Inside a pack-grouping cell, a photoelectric sensor at the edge of the wide belt finds each pack's front edge again before the robot takes it. The sensor needs a holder on the belt's side frame.

- Heights from the floor: belt surface 1,035 mm, frame's upper edge 1,029 mm, beam 1,050 mm.
- The frame's outer face is 12.4 mm outside the belt's edge. Two M8 screws already pass through it at 960 and 1,000 mm, one above the other, and may be replaced by longer ones.
- The sensor's body is 30 mm in diameter. Its M12 x 1 nose is 22 mm long and takes a 6 mm thin nut.
- The nose must not touch the belt.
- Packs and hands knock against it, and it is wiped down daily.

Two screws already sit below the sensor's place, so the holder is a flat upright that shares them and needs no holes of its own in the frame. It is laser-cut from 12.7 mm 304 plate and passivated: 40 mm wide and 127 mm tall, with 10 mm corners that don't catch a cloth.

The thickness sets how far the nose reaches. Through 12.7 mm of plate, 9.3 mm of thread remains for the 6 mm nut, and the tip ends 3 mm short of the belt's edge. A 9.5 mm plate would bring it right to that edge. The thick plate also keeps the beam's aim when it is knocked.

The sensor's hole is 12.5 mm, at 1,050 mm, so the nut stays clear above the frame's edge. The 40 mm width covers the 30 mm body. Two 9 mm holes take the M8 screws.

CAD program (FreeCAD, mm):

```python
"""Tracking holder. y is the height from the floor; z points away from the frame, and z = 0 is the face that the sensor's body sits on."""

import FreeCAD as App
import Part
from FreeCAD import Vector

HEAVY = 12.7
CLEAR = {3: 3.4, 4: 4.5, 5: 5.5, 6: 6.6, 8: 9, 10: 11, 12: 13.5}
BAR_HOLES = (960, 1000)
SENSOR_Z = 1050
SENSOR_POST = (120, 945, 1496)


def drill(shape, points, d, depth):
    holes = [Part.makeCylinder(d / 2, depth, Vector(x, y, -depth)) for x, y in points]
    return shape.cut(holes)


def slab(w, h, r, z0, z1, middle=(0, 0)):
    """A rectangle with round corners."""
    x, y = middle
    box = Part.makeBox(w, h, z1 - z0, Vector(x - w / 2, y - h / 2, z0))
    corners = [e for e in box.Edges if e.BoundBox.ZLength > (z1 - z0) / 2]
    return box.makeFillet(r, corners)


w = 40
top = SENSOR_Z + 22

low = SENSOR_POST[1]
post = slab(w, top - low, 10, -HEAVY, 0, (0, (top + low) / 2))
post = drill(post, [(0, z) for z in BAR_HOLES], CLEAR[8], HEAVY)
post = drill(post, [(0, SENSOR_Z)], 12.5, HEAVY)

result = post
Part.show(result)
```
